A pool cleaner's carrying handle swings about 99° each way from upright on two of these, one per leg, 40,000 a year. Lifting the machine full of water puts 75 N on each. Take the outer face of the cheek as zero and measure inward: the cheek has a 16.1 mm hole 2.9 mm deep, the handle's outer wall lies from 10.5 to 13 mm and an inner rib from 22.1 to 24.5, both bored 16.3 mm. A trim strip on the outer wall, with the same bore, reaches out to 3.7 mm. A cover fitted later has a ring, about 19.5 mm across with a 16.6 mm bore, that ends 2.2 mm outside the cheek's face. The joint runs wet, with sand about, and is assembled from outside.

A plain pin pushed in from outside does this, provided the cover's ring keeps it there. I give it a head 23 mm across and 2 mm thick, which leaves 0.2 mm under the ring, so there is no clip or screw.

The shank is 16 mm at the head, tapers by 0.5 mm for draft, and is 27 mm long so that it passes the inner rib. A 1 mm taper at the tip finds the holes.

Acetal slides well when wet and doesn't rust. The pin is hollow with an 11 mm bore, because a solid 16 mm section would sink and void in the mould. The 75 N acts in the cheek, 10.3 mm from the middle of the handle's outer wall, and bends the pin there to 75 x 10.3 / 285 = 2.7 MPa, so the hollow pin has ample strength.

CAD program (CadQuery, mm):

```python
"""Handle pivot; z = 0 is the cheek's outer face and z points outward, so the brief's depths are negative here."""

import cadquery as cq

pivot_d = 16

# A hollow pin, pushed in through the cheek
pin = (
    cq.Workplane("XZ")
    .polyline([
        (5.5, 2),
        (11.5, 2),
        (11.5, 0),
        (pivot_d / 2, 0),
        (pivot_d / 2 - 0.25, -26),
        (pivot_d / 2 - 1, -27),
        (5.8, -27),
        (5.5, 0),
    ])
    .close()
    .revolve(360, (0, 0), (0, 1))
)

result = pin
```
